A three-way valve on a vacuum cabinet needs its turning plug. It joins the chamber to one of two hoses, or shuts both. Yearly need: 3,000.

Heights are from the common axis of the two hose bores, positive toward the lever:
- Seat in the polypropylene body: taper 1:5, from 11 mm diameter at -8 to 14.2 mm at +8. The hose bores enter it on opposite sides, 4.3 mm wide. The chamber's air comes from below through an 8.5 mm bore.
- An O-ring 11 x 2 seals in a 14.3 mm bore, between +8.5 and +11.4.
- A spring, 8.7 mm inside and 10.9 mm outside, presses the plug down with 26 N when its lower end is at +11.8.
- A collar leaves room 11.4 mm wide from +11.4 to +19, then an 8.5 mm hole to +21.
- The lever's socket is 8.5 mm wide with a flat 2.8 mm from the axis, on the arm's side. It runs from +23 to +30.5. The lever's 2.9 mm tapping screw enters the plug's end by 7.3 mm. The arm must point to the open hose; across both, it shuts them.

Moulded tapers may seat 0.5 mm high or low. Expect grease, sample vapour and 5 to 40 °C.

The plug must stay tight as it wears, so it has the seat's 1:5 taper and the spring pushes it after: 0.1 mm lost on the diameter lets it sink 0.5 mm. HDPE slides well on polypropylene. The taper is its own draft, so it can be moulded wholly in one half of the tool, with no parting line across the sealing face.

A bore of about 7 mm, open below, leads to a single side hole. With one hole the two hoses can never be joined. It is 5.5 mm wide at the seat against their 4.3 mm, so a plug that sits 0.5 mm off still leaves the full passage. Turned to shut, it keeps nearly 5 mm of seat between the edges of the holes.

Above the taper an 11 mm neck carries the O-ring, and its shoulder takes the spring. The 8.4 mm shaft has a flat on the side hole's side, so the lever can't be fitted pointing wrong. A cored hole 9 mm deep takes the lever's screw. Between it and the bore 4 mm stays solid, or air would leak in past the screw.

The model, in FreeCAD:

```python
"""Valve rotor. A tapered plug, open toward the chamber; its side hole and flat point as the lever does. The origin lies 29 mm below the axis of the hose bores; z points to the lever."""

import FreeCAD as App
import Part
from FreeCAD import Vector
from math import radians, tan

FINE_DRAFT = 0.6
SCREW_PILOT = 2.3
BARREL_END = 48
BARB_Z = 29
BARB_L = 40
SEAT_FROM = 21
SEAT_TO = 37
SEAT_D = 14.2
SEAT_TAPER = 0.2
ROTOR_STEP, ROTOR_NECK_D, ROTOR_SHOULDER, ROTOR_WAY, SHAFT_D, SHAFT_FLAT, SHAFT_END = 37.5, 11, 40.8, 5.4, 8.4, 2.7, 59.5
LEVER_Z = 52
LEVER_H = 12.5
LEVER_PILOT = 9


def rise(length, angle):
    return length * tan(radians(angle))


def turned(points):
    """A solid of revolution about z from its half section (radius, z)."""
    corners = [Vector(x, 0, z) for x, z in points]
    section = Part.Face(Part.makePolygon(corners + corners[:1]))
    return section.revolve(Vector(0, 0, 0), Vector(0, 0, 1), 360)


def pilot_hole(length):
    """A cored hole for a tapping screw, widening along z."""
    return turned([(0, 0), (SCREW_PILOT / 2 - 0.05, 0), (SCREW_PILOT / 2 - 0.05 + rise(length, FINE_DRAFT), length), (0, length)])


def seat_r(z):
    return (SEAT_D - SEAT_TAPER * (SEAT_TO - z)) / 2


BARBS = [App.Placement(Vector(0, 0, BARB_Z), App.Rotation(Vector(1, 0, 0), side * 90)) for side in (1, -1)]  # front, rear
ROTOR_FROM = SEAT_FROM + 1
ROTOR_TO = SEAT_TO - 1


def rotor_bore():
    return turned([(0, ROTOR_FROM), (3.6, ROTOR_FROM), (3.4, ROTOR_STEP - 0.5), (2, ROTOR_SHOULDER - 1.5), (1.9, BARREL_END - 1.5), (0, BARREL_END - 1.5)])


def rotor_way():
    """Wider than the barbs' bores, since moulded tapers seat up to 0.5 mm high or low."""
    way = turned([(0, 0), (ROTOR_WAY / 2, 0), (ROTOR_WAY / 2 + 0.35, BARB_L), (0, BARB_L)])
    return way.transformed(BARBS[0].toMatrix())


bore, way, neck, r = rotor_bore(), rotor_way(), ROTOR_NECK_D / 2, SHAFT_D / 2
rotor = turned([(0, ROTOR_FROM), (seat_r(ROTOR_FROM) - 0.3, ROTOR_FROM), (seat_r(ROTOR_FROM + 0.4), ROTOR_FROM + 0.4), (seat_r(ROTOR_TO), ROTOR_TO), (seat_r(ROTOR_TO) - 0.05, ROTOR_STEP),
                (neck, ROTOR_STEP), (neck, ROTOR_SHOULDER - 0.4), (neck - 0.2, ROTOR_SHOULDER), (r, ROTOR_SHOULDER), (r - 0.16, SHAFT_END - 0.4), (r - 0.5, SHAFT_END), (0, SHAFT_END)])
rotor = rotor.cut(bore).cut(way)
rotor = rotor.cut(pilot_hole(LEVER_PILOT).translated(Vector(0, 0, SHAFT_END - LEVER_PILOT)))
flat = Part.makeBox(SHAFT_D, SHAFT_D, LEVER_H, Vector(-SHAFT_D / 2, -SHAFT_D, 0))
flat = flat.rotated(Vector(0, 0, 0), Vector(1, 0, 0), -FINE_DRAFT).translated(Vector(0, -SHAFT_FLAT, LEVER_Z - 0.3))
rotor = rotor.cut(flat)

result = rotor
Part.show(result)
```
